The idler wheel of a rubber track sits in a fork, and the fork needs a shank that slides in a fixed tube so that the track can be tightened.

Measure along the tube from its rear mouth. The bore is 26 mm and the tube 180 long. In the middle position the front face of the fork's web, 10 mm thick, is 40 mm behind the mouth, and the wheel's axle is 134 behind it. The fork moves 26 mm back and 37 forward from there.

A jack screw pushes from the front; its tip can stand anywhere from 114 to 177 mm inside the mouth. An M8 clamp bolt enters through a slot in the tube's side, 75 mm long, with its middle 61 mm inside.

At peak drive torque, with the fork right back, the wheel pulls forward with 4.1 kN and down with 2.14 kN. Mud gets everywhere, and the shank must still slide after a season. 600 a year.

Bending settles this one. With the fork right back, the axle is 160 mm behind the tube's mouth, so 2,140 N gives 342 N m there.

A 25 mm round bar is the largest stock size that slides in the 26 mm bore. It has a modulus of 1,534 mm³, which makes 223 MPa, and the forward pull adds 8. Mild steel of this thickness yields at 225, so it is S355.

The bar is 190 mm long: 10 through the fork's web, 40 to the mouth and 140 inside. Its end then follows the screw's tip over the whole travel, and 114 mm stays in the tube at full take-up.

The cross hole for the M8 clamp bolt is 104 mm from the fork end. That is 54 inside the mouth, so the bolt stays within the slot at both ends of travel.

Bright bar needs no turning: it is sawn, drilled and tapped, then welded to the fork and zinc-plated with it, so that it keeps sliding.

The part in OpenSCAD (millimetres):

```openscad
// Tension rod. The fork's plain shank, which slides in the tension tube.
//
// z runs forward from the fork end, which is 50 mm behind the tube's mouth in the middle position.
// FORK_Y and ROD_SCREW_Y are places along the machine, where the mouth is at -254.

$fn = 96;

FORK_Y = -294;
FORK_T = 10;
ROD_D = 25;
ROD_L = 190;
ROD_SCREW_Y = -200;
SCREW_HOLE_D = 8;

ROD_Y = FORK_Y - FORK_T;
eps = 1;

difference() {
    cylinder(d = ROD_D, h = ROD_L);
    translate([0, 0, ROD_SCREW_Y - ROD_Y])
        rotate([0, 90, 0])
            cylinder(d = SCREW_HOLE_D, h = ROD_D + 2 * eps, center = true);
}
```
